When a car lift's platform rests on its locks, each catch tries to push the hanging lock strip away, and this piece holds strip and catch together. Measured from the post's mouth, the strip (80 mm wide) lies from 80 to 90 mm deep, and the piece is carried by two cheeks whose outer faces are 96 mm apart and which end at 75 mm; measured from the beam's underside, the catch's 15 mm wide nose presses backward with 10.2 kN at 107 to 112 mm, 16 mm off the middle. A second catch like it, on the middle, presses the same way when it alone holds a corner whose rope has failed. The space ends at the post's back wall, 115 mm deep, and at sliding blocks 90 and 201 mm up; a 60 x 54 x 6 mm stiffener is added to the back later, and 2,400 pieces are needed a year.

A U round the strip can be welded to both cheeks and closes the way out at the back. I fold it from 10 mm S235, 96 mm wide inside, so that its legs lie on the cheeks' outer faces and overlap them by 35 mm.

The back's inner face is 92 mm deep: 2 mm behind the strip, near enough for the nose to lean on. It stands from 93 to 159 mm, which covers the nose and clears both blocks.

Taken as a loose strip 106 mm long and 66 mm high, the back would see about 220 MPa from the first catch, just under the yield of 235 MPa, and about 246 MPa from the one on the middle, just over it. The welded legs bring both down: with its ends held fast, the strip would see about 145 and 123 MPa, even without the stiffener. These are loads at rest; the blow of a falling corner comes on top. The stiffener is there for that blow, which no sum here covers, so it must not be left out. The inside bend radius of 12 mm suits this thickness and still leaves a flat for the stiffener.

The model, in CadQuery:

```python
"""Ladder guide. Keeps the ladder (the lock strip) to the pawls (the catches), and bears their noses under load.

y is the depth from the post's mouth. z = 0 is the guide's mid-height, 126 mm above the beam's underside.
"""

import cadquery as cq

BEAM_W = 80
CHEEK_T = 8
CHEEK_A = BEAM_W / 2 + CHEEK_T
GUIDE_H = 66
GUIDE_T = 10
GUIDE_Y = (40, 92)


def block(half_width, top, r):
    """Block from the guide's open end up to top, its two far corners rounded to r."""
    return (
        cq.Workplane("XY", origin=(0, GUIDE_Y[0], 0))
        .box(2 * half_width, top - GUIDE_Y[0], GUIDE_H, centered=(True, False, True))
        .edges("|Z and >Y")
        .fillet(r)
    )


guide = block(CHEEK_A + GUIDE_T, GUIDE_Y[1] + GUIDE_T, 12 + GUIDE_T).cut(
    block(CHEEK_A, GUIDE_Y[1], 12)
)

result = guide
```
